On a folding spraying drone, the front left arm (as seen from the front) carries a rotor that lifts 280 N, and hides the cables to a speed controller under it. Distances run inward from the rotor's axis: a motor clamp of 42.44 mm bore grips from 24 mm outside the axis to 56 mm inside, with 4 mm screws entering both flanks at 48 mm; the controller has a 4 mm dowel on top at 129 mm and a 24 mm cable grommet below at 160 mm; and the hinge is bonded on from 568 to 629 mm in a 42.5 mm bore, with 4 mm rivets above and below at 590 mm. The latch puts a 4 mm rivet at 497 mm and an 8 mm sensor at 521 mm in the forward flank, and everything at the hinge end is turned 3° from the rotor's upright. Spray wets the arm daily; 20,000 a year are wanted, and a low price counts for more than the last 150 g.

Bending decides the wall. At the hinge's mouth the moment is 280 N × 568 mm = 159 N m. A 42.4 mm tube with a 1.5 mm wall has a section modulus of 1,904 mm³, so the stress is 84 MPa. Even tripled at the edge of a rivet hole it stays near 250 MPa, well below the yield of 7075-T6.

Carbon would save about 0.16 kg, but price comes first here, and drawn aluminium is simply sawn to 651 mm, drilled in a jig and painted. Both ends are masked from the paint and keep only the conversion coat under it: 61 mm for the hinge and 78 mm for the motor clamp. A coat of 0.05 mm or more would fill the hinge's glue gap, which is 0.05 mm a side, leave the glue holding to paint, and be too thick for the clamp's 0.02 mm.

The cable opening is 25 mm wide, the largest cut in the tube. It lies where the moment is down to 45 N m, and the section left there sees about 46 MPa. The 39.4 mm bore leaves room for the cables. The holes for hinge, latch and sensor are drilled 3° round from those of the motor clamp, so that the rotor stands at its proper angle once the hinge is riveted.

CAD program (OpenSCAD, mm):

```openscad
// Arm tube front left.

$fn = 96;

ARM_LENGTH = 660;                           // hinge to rotor
ROTOR_ROLL = 4;                             // about the arm: the front motors dip under the rear arms as they fold
HINGE_ROLL = 7;
TUBE_D = 42.4;
TUBE_WALL = 1.5;
TUBE_FROM = 31;                             // from the hinge
TUBE_PAST = 22;                             // past the rotor axis
LUG_END = 62;
RIVET_X = 70;
CAM_R = 9;
CAM_THROW = 5;
PAST_CENTRE = 6;
CAM_X = LUG_END + CAM_R + CAM_THROW * cos(PAST_CENTRE) - 0.05;      // from the hinge to the latch's cam, drawn tight
HANDLE_LENGTH = 76;
MAGNET_X = 63;
KEEPER_RIVET = 11;
KEY_X = -48;
ESC_X = [-192, -66];
ESC_MID = (ESC_X[0] + ESC_X[1]) / 2;
ESC_INLET = -160;
INLET_D = 24;
KEEPER_X = CAM_X + HANDLE_LENGTH + 0.3;     // under the latch's safety catch
eps = 1;

// A radial hole at x, sunk from the tube's skin; angle about the tube's axis, from the top toward -y.
module drill(x, angle, d, depth = 5) {
    translate([x, 0, 0])
        rotate([angle, 0, 0])
            translate([0, 0, TUBE_D / 2 - depth])
                cylinder(d = d, h = depth + eps);
}

// The hinge's frame, seen from the rotor; hinge and latch lie upside down at this corner.
module at_root() {
    translate([-ARM_LENGTH, 0, 0])
        rotate([180 + HINGE_ROLL - ROTOR_ROLL, 0, 0])
            children();
}

// Holes for rivets and arm sensor, clocked to the root; key holes for the motor mount; the speed controller's dowel hole and cable way.
module tube_bores() {
    at_root() {
        for (angle = [0, 180])
            drill(RIVET_X, angle, 4.1);
        drill(KEEPER_X + KEEPER_RIVET, 90, 4.1);
        drill(CAM_X + MAGNET_X, 90, 8);
    }
    for (angle = [-90, 90])
        drill(KEY_X, angle, 4.1);
    drill(ESC_MID, 0, 4.1);
    drill(ESC_INLET, 180, INLET_D + 1, 14);
}

module arm_tube() {
    difference() {
        translate([TUBE_FROM - ARM_LENGTH, 0, 0])
            rotate([90, 0, 90])
                linear_extrude(ARM_LENGTH - TUBE_FROM + TUBE_PAST)
                    difference() {
                        circle(d = TUBE_D);
                        circle(r = TUBE_D / 2 - TUBE_WALL);
                    }
        tube_bores();
    }
}

arm_tube();
```
